A ball launcher's head swings on an upright aluminium tube, 46 across, held at both ends of a moulded neck. Design the bearing; one part must serve both ends, 6,000 a year.

Measured from the neck's end face:
- The neck's bore is 50 across at the face and narrows inward by 0.6 degrees a side. Its size varies from moulding to moulding.
- At the lower end, the bearing lies flush in a recess 55.4 across and 1.5 deep, with a slot 6.4 wide reaching 32.2 from the axis. A bar, fitted after the bearing, crosses under this slot from 29 outward, 0.1 clear of the end face.
- At the upper end, a slot 6.4 wide lies between two horns, and a hub's face, 47 to 51.6 across, rests and turns on the bearing.
- The tube swings 25 degrees each way, up to 90 times a minute.
- Steady load is 25 N along the slot's line and 13 N axially; a knock brings 240 N sideways.
- It is greased and runs in dry rooms.

Acetal slides well on aluminium and moulds to shape, so one flanged bush covers both the radial load and the hub's weight. The sleeve is 8 long. A knock presses it with 240 / (46 × 8) = 0.7 MPa, which is little.

The seat's size varies, so the bush is split: a 2 mm slit lets it close in a tight one. The slit lies a quarter turn from the key, away from the line of the steady load. Outside, the sleeve starts at 49.9 and tapers by 0.6 degrees, as the seat does. In a seat of 50 it is 0.1 loose, as nothing spreads it.

The bore is 46.3 at its tightest, which leaves 0.3 play, or 0.4 with the slack in the seat, and opens slightly toward the flange for draft. A seat under 49.9 closes the bush and takes from the 0.3; at 49.6 none is left. The flange is 55 across and 1.5 thick, to lie flush in the recess. A key 6 wide, reaching 32 from the axis, fits the slot at either end and stops the bush from turning with the tube. At the lower end, the bar under the key keeps the bush from dropping out.

The model, in CadQuery:

```python
"""Sweep bush."""

import math
import cadquery as cq

DRAFT = 0.6
TUBE_D = 46
BUSH_D, BUSH_L, BUSH_FLANGE_D, BUSH_FLANGE, BUSH_KEY_R, BUSH_KEY_W, BUSH_SLIT = 50, 8, 55, 1.5, 32, 6, 2


def tan(angle):
    return math.tan(math.radians(angle))


def turned(*corners, angle=360):
    """An outline of (r, z) turned about z."""
    return cq.Workplane("XZ").polyline(corners).close().revolve(angle, (0, 0, 0), (0, 1, 0))


def bush_flange(play=0):
    """With the key that keeps the bush from turning."""
    key = (
        cq.Workplane("XY")
        .rect(BUSH_KEY_R + play, BUSH_KEY_W + 2 * play, centered=(False, True))
        .extrude(BUSH_FLANGE)
    )
    return cq.Workplane("XY").circle(BUSH_FLANGE_D / 2 + play).extrude(BUSH_FLANGE).union(key)


def bush_slit():
    """At the side, where the head's weight doesn't bear."""
    bottom = BUSH_SLIT / 2
    top = bottom + (BUSH_L + BUSH_FLANGE) * tan(DRAFT)
    return (
        cq.Workplane("XZ", origin=(0, 20, 0))
        .polyline([(-bottom, -BUSH_L), (bottom, -BUSH_L), (top, BUSH_FLANGE), (-top, BUSH_FLANGE)])
        .close()
        .extrude(-10)
    )


def make_sweep_bush():
    """Split, so that it can close in a tight seat, and greased"""
    bore, seat = TUBE_D / 2 + 0.15, BUSH_D / 2 - 0.05
    return (
        bush_flange()
        .union(turned((0, 0), (seat, 0), (seat - (BUSH_L - 0.5) * tan(DRAFT), 0.5 - BUSH_L), (seat - 0.5, -BUSH_L), (0, -BUSH_L)))
        .cut(turned((0, BUSH_FLANGE), (bore + 0.5, BUSH_FLANGE), (bore + BUSH_L * tan(DRAFT), BUSH_FLANGE - 0.5), (bore, -BUSH_L), (0, -BUSH_L)))
        .cut(bush_slit())
    )


result = make_sweep_bush()
```
